A hollow-shaft gearbox rides on a cart's axle, against a shoulder on one side. Something has to stop it from creeping away on the other side.

Measured along the axle from the end of the gearbox's hollow shaft, a hardened seal sleeve begins at 49 mm. The axle between them is 60 mm in diameter. The hollow shaft is 80 mm outside and 60 inside. The sleeve is 65 mm outside, with a 1 mm chamfer on its edge. All of it turns together at 31 rpm.

There is no clamping load, only the gearbox's light sideways push. The gearbox must not be squeezed when the wheel's end bolt is tightened. Dusty, seldom opened. One per cart, 60 a year.

A loose ring over the axle fills the gap, turned from S235 tube and blackened.

It is 48.5 mm long, half a millimetre shorter than the gap. That play keeps the end bolt's force out of the gearbox, and is all the gearbox can creep. The bore is 60.1 mm, so the ring slides on by hand and still runs true enough at 31 rpm.

An outside diameter of 72 mm gives a wall of about 6 mm and a broad face against the hollow shaft. At the other end the contact is narrow: the ring's bore and the sleeve's edge are both chamfered by 1 mm, which leaves a band 0.45 mm wide. That is about 88 mm², enough for a light push but not for a clamping load. The chamfers on all edges let the ring start onto the axle without scoring it.

The model, in CadQuery:

```python
"""Reducer spacer."""

import cadquery as cq

GAUGE = 850
FLANGE_W = 17
SIDE_PLAY = 4
WHEEL_X = GAUGE / 2 - SIDE_PLAY - FLANGE_W
GEAR_SEAT = 60
BEARING_W = 25
SLEEVE_L = 30
BEARING_X = WHEEL_X - SLEEVE_L - BEARING_W / 2
SHOULDER_X = BEARING_X - BEARING_W / 2 - SLEEVE_L
LEAD_IN = 1
QUILL_X = 120
QUILL_L = 150
SPACER_D, SPACER_BORE, SPACER_L = 72, GEAR_SEAT + 0.1, SHOULDER_X - QUILL_X - QUILL_L - 0.5

result = (
    cq.Workplane("XY")
    .circle(SPACER_D / 2)
    .circle(SPACER_BORE / 2)
    .extrude(SPACER_L)
    .edges("%CIRCLE")
    .chamfer(LEAD_IN)
)
```
